- Deck of a small quadcopter: it joins four arms, the circuit boards, the roof's standoffs and the camera mount.
- Datum: centre of the aircraft, x to the tail, y to the right.
- Arms 17 mm wide lie under it at 45° to x. Each has M3 screws 10.6 and 32.5 mm from the centre, and pushes up with 8 N at 125 mm.
- Arms must slide out along its underside with the boards in place.
- Four M3 board screws enter from below on a 30.5 mm square; heads 5.6 mm wide, 1.3 mm high.
- Standoffs, 5 mm, M3: (-68, ±14), (-35, ±16), (36, ±16), (65, ±12).
- Camera cheeks 2 mm thick, with tabs 8.2 mm wide, stand at x = -56.5, y = ±10.8, or ±15.7 for a wider camera.
- A sensor loom passes down at (-36, 7).
- Live solder joints lie 8 mm above. Every gram counts.
- The shop can't cut carbon laminate.
- 500 a year, used dry.

The deck must hold many things in place, insulate and weigh little. Phenolic laminate, 2 mm thick, does all three, and one routed and drilled sheet needs no mould.

Four round-ended lobes, 17 mm wide, follow the arms out to their outer screws, so both screws of each arm clamp on full width. Elsewhere the plate is 39 mm wide, which leaves 1 mm outside the widest standoffs. The sides draw in between the lobes with 12 mm radii.

The board screws are countersunk from below to 5.8 mm. Their heads then lie 0.1 mm under the face and the arms slide past. The countersink takes 1.3 mm and leaves 0.7 mm of straight hole.

The cheek slots are 10 x 2.3 mm with round ends, because a router can't cut square ones; the 8.2 mm tabs still clear the ends. A 13 x 22 mm window at x = -33.5 lets the sensor loom through. There are also six narrow slots, two small waist openings and a notch in the nose.

CAD program (CadQuery, mm):

```python
"""Bottom plate."""

import math
import cadquery as cq

PLATE_T = 2
M3_CLEAR = 3.2
COUNTERSINK_D = 5.8
CUTTER_R = 2  # least inside radius of a routed outline
ARM_W = 17
ARM_INNER, STACK, ARM_OUTER = 15, 30.5, 46  # sides of the three screw squares
BODY_W = 39
STANDOFFS = [(-68, 14), (-35, 16), (36, 16), (65, 12)]  # x, y of each pair
TOP_CORNER = 5.5
NOTCH_R = 5
SLOT_W = 2.1
CHEEK_X, CHEEK_SLOT, CHEEK_SLOT_W, SPARE_CHEEK_Y = -56.5, 10, PLATE_T + 0.3, 15.7
DECK_NOSE, DECK_TAIL, DECK_NOTCH, DECK_NOTCH_W, WAIST_R = -74, 69, 4, 15, 12
DECK_SLOTS = [(16, 26, 4.7), (31, 41.5, 4.7), (21, 33, 9.6)]
WINDOW_X, WINDOW = -33.5, (13, 22)
WAIST_HOLE_Y, WAIST_HOLE = 12, (7, 4.5)
CAMERA_W = 19
WASHER_T = 0.3
CHEEK_Y = CAMERA_W / 2 + WASHER_T + PLATE_T / 2
ROTORS = [("front left", 225, 1, 92), ("front right", 135, -1, 11), ("rear right", 45, 1, 57), ("rear left", 315, -1, 85)]
ARM_ANGLES = [rotor[1] for rotor in ROTORS]


def polar(radius, angle):
    return radius * math.cos(math.radians(angle)), radius * math.sin(math.radians(angle))


def both_sides(points):
    return [(x, side * y) for x, y in points for side in (1, -1)]


def square(side):
    """The corners of a screw square, in the order of the arms."""
    return [polar(side / math.sqrt(2), angle) for angle in ARM_ANGLES]


def corners(body, test):
    return body.edges("|Z").filter(lambda e: test(e.Center().x, e.Center().y))


def slots(rows, width):
    """A sketch of lengthwise slots on both sides of the middle line."""
    sketch = cq.Sketch()
    for start, end, y in rows:
        sketch = sketch.push(both_sides([((start + end) / 2, y)])).slot(end - start - width, width).reset()
    return sketch


ARM_SCREWS = square(ARM_INNER) + square(ARM_OUTER)
CHEEK_SLOTS = [(CHEEK_X - CHEEK_SLOT / 2, CHEEK_X + CHEEK_SLOT / 2, y) for y in (CHEEK_Y, SPARE_CHEEK_Y)]

nose = [(-ARM_W, BODY_W / 2), (DECK_NOSE + 1.5, BODY_W / 2), (DECK_NOSE - 0.5, DECK_NOTCH_W / 2), (DECK_NOSE + DECK_NOTCH, DECK_NOTCH)]
plate = cq.Workplane("XY").polyline(nose + [(x, -y) for x, y in nose[::-1]]).close().extrude(PLATE_T)
tail = cq.Workplane("XY").center((ARM_W + DECK_TAIL) / 2, 0).rect(DECK_TAIL - ARM_W, BODY_W).extrude(PLATE_T)
middle = cq.Workplane("XY").rect(2 * ARM_W, ARM_W).extrude(PLATE_T)
plate = plate.union(middle).union(tail)

# four round-ended lobes that reach the outer arm screws
for angle in (45, -45):
    plate = plate.union(cq.Workplane("XY").slot2D(ARM_OUTER * math.sqrt(2) + ARM_W, ARM_W, angle).extrude(PLATE_T))

plate = corners(plate, lambda x, y: abs(x) < 0.1).fillet(WAIST_R)
plate = corners(plate, lambda x, y: abs(abs(y) - BODY_W / 2) < 0.1 and ARM_OUTER / 2 < abs(x) < ARM_OUTER).fillet(CUTTER_R)
plate = corners(plate, lambda x, y: abs(y) > BODY_W / 2 - 0.1 and abs(x) > DECK_TAIL - 1).fillet(TOP_CORNER)
plate = corners(plate, lambda x, y: x < DECK_NOSE).fillet(1)
plate = corners(plate, lambda x, y: abs(abs(y) - DECK_NOTCH) < 0.01 and x < 0).fillet(4)

window = cq.Workplane("XY").center(WINDOW_X, 0).rect(*WINDOW).extrude(PLATE_T).edges("|Z").fillet(NOTCH_R)
waist_holes = (
    cq.Workplane("XY")
    .pushPoints(both_sides([(0, WAIST_HOLE_Y)]))
    .rect(*WAIST_HOLE)
    .extrude(PLATE_T)
    .edges("|Z")
    .fillet(CUTTER_R)
)
plate = (
    plate.cut(cq.Workplane("XY").placeSketch(slots(DECK_SLOTS, SLOT_W)).extrude(PLATE_T))
    .cut(cq.Workplane("XY").placeSketch(slots(CHEEK_SLOTS, CHEEK_SLOT_W)).extrude(PLATE_T))
    .cut(window)
    .cut(waist_holes)
)

plate = (
    plate.faces(">Z")
    .workplane(origin=(0, 0, 0))
    .pushPoints(ARM_SCREWS + both_sides(STANDOFFS))
    .hole(M3_CLEAR)
    .faces("<Z")
    .workplane(origin=(0, 0, 0))
    .pushPoints(square(STACK))  # the stack screws' heads lie flush over the arms
    .cskHole(M3_CLEAR, COUNTERSINK_D, 90)
)

result = plate
```
